- Lifts a cable-conduit clamp off the foot of a robot arm, so that the conduit enters the hollow arm without rubbing on the edge of the opening.
- Datum: the flat mounting face on the arm, midway between two M6 threads 90 apart and 14 deep.
- Clamp: foot 108 × 32 and 10 thick, two M6 screws 90 apart, conduit centre 42 above its foot.
- Conduit: 54 outside. The opening it enters spans heights 24 to 120 above the mounting face; the conduit should pass within 5 of the middle.
- The conduit tugs and twists at the clamp as the arm moves.
- Dust and splashes.
- 400 a year.

The middle of the opening is 72 mm above the face and the clamp itself gives 42, so the spacer must add about 30. I make it 33 mm high. The conduit then runs at 75 mm, with 24 mm free on the inner side and 18 on the outer.

A plain block is enough. I mill it from 6061-T6 flat bar, which is light and needs no tooling. It measures 110 × 40 mm, so the whole clamp foot rests on it and the conduit's tug cannot rock it. The corners are rounded by 6 mm.

Two through holes of 6.6 mm let the clamp's own screws pass into the arm. Clamp foot and spacer are 43 mm together, so M6 × 55 screws reach 12 mm into the threads. No separate fixing is needed.

The model, in FreeCAD:

```python
"""Clamp spacer."""

import FreeCAD as App
import Part
from FreeCAD import Vector

CLEARANCE = {3: 3.4, 4: 4.5, 5: 5.5, 6: 6.6, 8: 9, 10: 11, 12: 13.5, 16: 17.5, 20: 24}
CLAMP_BLOCK = 33
CLAMP_WIDE = 40
CLAMP_SCREWS = 90


def drilled(spots, m, depth):
    """Clearance holes for screws of size m."""
    return [Part.makeCylinder(CLEARANCE[m] / 2, depth, Vector(u, v, CLAMP_BLOCK + 1), Vector(0, 0, -1)) for u, v in spots]


CLAMP_SPOTS = [(s * CLAMP_SCREWS / 2, 0) for s in (1, -1)]
long, wide, high, corner = CLAMP_SCREWS + 20, CLAMP_WIDE, CLAMP_BLOCK, 6

part = Part.makeBox(long, wide, high, Vector(-long / 2, -wide / 2, 0))
part = part.makeFillet(corner, [e for e in part.Edges if e.BoundBox.ZLength > high / 2])

result = part.cut(drilled(CLAMP_SPOTS, 6, CLAMP_BLOCK + 2))
Part.show(result)
```
